- Closes the gap under the end of a roof sheet, between two beams 940 mm apart, against draughts.
- Datum: the free edge of a flange and the ledge below it, and the ledge's top. "Back" is away from the open room.
- Flange: underside at 81 mm, top at 85.5 mm, but sloping down 2 mm over the first 5 mm at its edge. Under it is a bead 0.8 mm deep, whose steep side is 25 mm back.
- Ledge: 3 mm thick, with a notch 1.2 mm deep from 22 to 28 mm back.
- The sheet's underside is at 96 mm. A ribbed gasket lies below it; its foot (neck 5 mm, barb 6.6 mm wide, 4.5 mm deep) enters at 93 mm, 4.5 mm back.
- Snow presses on the gasket with up to 0.33 N/mm.
- Fitted without tools and removable from below.
- Outdoors, under cover. Ten to a roof, 20,000 a year.

Bead and notch invite a snap, so I need thin legs that spring and a stiff head that doesn't. An extrusion in 6063-T6 gives both in one section. It is sawn to 939 mm, 1 mm short of the gap, and powder coated.

A 1.5 mm face closes the opening. At the top a 2.5 mm head lies on the flange and carries the gasket's groove, so the flange carries the snow, and the snaps only keep the trim from tipping.

Two 1.1 mm legs reach back. The upper one catches 0.6 mm behind the bead, the lower one 0.8 mm into the notch. The lower works harder: 1.5 x 1.1 x 0.8 / 23² = 0.25% strain as it clicks in, still elastic.

Both barbs have backs of 45 degrees. The face runs on 3 mm below the ledge as an edge to pull. The trim is tapped home from one end and peeled off from one end; whether bare hands are enough is to be tried.

The part in FreeCAD (millimetres):

```python
"""Infill trim."""

import FreeCAD as App
import Part
from FreeCAD import Vector

PITCH = 1000
RAFTER_W = 60
SEAT = 85.5
FLANGE_T = 4.5
DECK = 88  # top of the head, and floor of the gasket groove
LEG_T = 1.1
LEG_PLAY = 0.2
BARB = 0.6
LATCH_PLAY = 0.3  # a barb goes so far past its catch, for coat and tolerance
GROOVE_W, GROOVE_H, GROOVE_T, NECK = 12, 5, 1.5, 5
TRIM_L, TRIM_T, TRIM_CATCH, BEAD = PITCH - RAFTER_W - 1, 1.5, 25, 0.8
LEDGE_T = 3
TOE_CATCH = 22
TOE_PLAY = 0.6
TOE_BARB = 0.8
PRY_EDGE = 3


def trim_section():
    """x = 0 is the edge of flange and ledge: the head lies on the flange, the leg clicks in behind its bead, the toe into the ledge.
    Both barbs have backs of 45 degrees, and let go when the edge below the ledge is pulled."""
    leg = SEAT - FLANGE_T - BEAD - LEG_PLAY
    mid = GROOVE_W / 2 - TRIM_T  # middle of the gasket groove
    lip = DECK + GROOVE_H - GROOVE_T
    top = DECK + GROOVE_H
    points = [Vector(x, y, 0) for x, y in [
        (-TRIM_T, -LEDGE_T - PRY_EDGE),
        (0, -LEDGE_T - PRY_EDGE),
        # toe and its barb
        (0, TOE_PLAY),
        (TOE_CATCH + LATCH_PLAY - TOE_PLAY, TOE_PLAY),
        (TOE_CATCH + LATCH_PLAY + TOE_BARB, -TOE_BARB),
        (TOE_CATCH + 5, TOE_PLAY),
        (TOE_CATCH + 5, TOE_PLAY + LEG_T),
        (0, TOE_PLAY + LEG_T),
        # leg and its barb
        (0, leg - LEG_T),
        (TRIM_CATCH + 4, leg - LEG_T),
        (TRIM_CATCH + 4, leg),
        (TRIM_CATCH + LATCH_PLAY + BARB, leg + LEG_PLAY + BARB),
        (TRIM_CATCH + LATCH_PLAY - LEG_PLAY, leg),
        (0, leg),
        # head, with the gasket groove that opens to +y
        (0, SEAT),
        (mid + GROOVE_W / 2, SEAT),
        (mid + GROOVE_W / 2, top),
        (mid + NECK / 2, top),
        (mid + NECK / 2, lip),
        (mid + GROOVE_W / 2 - GROOVE_T, lip),
        (mid + GROOVE_W / 2 - GROOVE_T, DECK),
        (mid - GROOVE_W / 2 + GROOVE_T, DECK),
        (mid - GROOVE_W / 2 + GROOVE_T, lip),
        (mid - NECK / 2, lip),
        (mid - NECK / 2, top),
        (-TRIM_T, top),
    ]]
    return Part.Face(Part.makePolygon(points + points[:1]))


result = trim_section().extrude(Vector(0, 0, TRIM_L)).translated(Vector(0, 0, -TRIM_L / 2))
Part.show(result)
```
